Under each corner of a motion platform's base, a plate joins the castor and the floor ties to the frame. We need 150 a year.

Datum: the castor's centre, with x pointing out of the machine.

1. It fits between two 25 mm steel tubes whose inner faces converge outward, each 30 degrees from x. They are 63.5 mm either side of the datum. The frame ends at x = 39.5.
2. The castor's top, 73 mm square, lies level with the tubes' undersides and takes M6 screws on a 58 mm square.
3. The deck is 25 mm above that level. M8 cap screws hang 8 mm below it at x = -30, y = ±58 and x = 18, y = ±12, and must be reached with a key and withdrawn from below.
4. Site ties: two M12 rods, inward of the castor and clear of it, for 5 kN together.
5. Castor load: 820 N standing still.

The ties load this plate most. I put their M12 threads at x = -70, y = ±72, near the tubes and clear of the castor. Each pulls 2.5 kN at 28 mm from a tube's face. Over a 40 mm strip of 10 mm plate that gives 2,500 × 28 / 667 = 105 N/mm², less than half of what S235 bears. The 10 mm also gives the M12 and M6 screws enough thread without nuts, which nobody could hold in the closed space above. It leaves 15 mm below the deck, where the 8 mm screw heads fit.

The outline is a trapezium that fills the gap between the tubes from x = -90 to 39.5, so each slanted edge has about 150 mm for welding. Four 15 mm holes let the 13 mm heads of the deck's screws pass. Everything is a flat contour, so it is cut by laser. The threads are tapped in a jig after welding, when the heat can no longer shift them.

The part in build123d (millimetres):

```python
"""Castor plate."""

import math
from build123d import *

BASE_SIDE, BASE_CORNER = 335, 570  # from the middle to a long side and to a corner flat
CASTOR_AT = 510
CASTOR_PITCH = 58
RAIL = 25
DECK_T = 10
LIP_T, LIP_GAP = 20, 0.5  # a lip and a gap, by which the frame stops short of the corner flat
DECK_CORNER = BASE_CORNER - LIP_T - LIP_GAP
BLOCK_SCREW = (480, 58)  # an M8 screw through the deck, put in from below
DECK_SCREW, ACCESS_D = (528, 12), 15  # from below, into a blind thread
CASTOR_PLATE_IN, ANCHOR, ANCHOR_THREAD = 420, (440, 72), 12  # two threads under each corner take the site's floor ties


def ring(diameter, start=45, count=4):
    """Holes evenly spaced on a circle."""
    turns = [math.radians(start + 360 * k / count) for k in range(count)]
    return [(diameter / 2 * math.cos(turn), diameter / 2 * math.sin(turn)) for turn in turns]


def pair(spot):
    return [(spot[0], -spot[1]), spot]


def flank(side, x):
    """Half the width, at x, between two long sides that lie so far from the middle."""
    return (2 * side - x) / math.sqrt(3)


CASTOR_SCREWS = ring(CASTOR_PITCH * math.sqrt(2))
CASTOR_PLATE_OUTLINE = [(x - CASTOR_AT, s * flank(BASE_SIDE - RAIL, x)) for x, s in ((CASTOR_PLATE_IN, -1), (DECK_CORNER, -1), (DECK_CORNER, 1), (CASTOR_PLATE_IN, 1))]
ACCESS_HOLES = [(x - CASTOR_AT, y) for x, y in pair(BLOCK_SCREW) + pair(DECK_SCREW)]
ANCHOR_HOLES = [(x - CASTOR_AT, y) for x, y in pair(ANCHOR)]

with BuildPart() as plate:
    with BuildSketch():
        Polygon(*CASTOR_PLATE_OUTLINE, align=None)
        with Locations(*CASTOR_SCREWS):
            Circle(6 / 2, mode=Mode.SUBTRACT)
        with Locations(*ACCESS_HOLES):
            Circle(ACCESS_D / 2, mode=Mode.SUBTRACT)
        with Locations(*ANCHOR_HOLES):
            Circle(ANCHOR_THREAD / 2, mode=Mode.SUBTRACT)
    extrude(amount=DECK_T)

result = plate.part
```
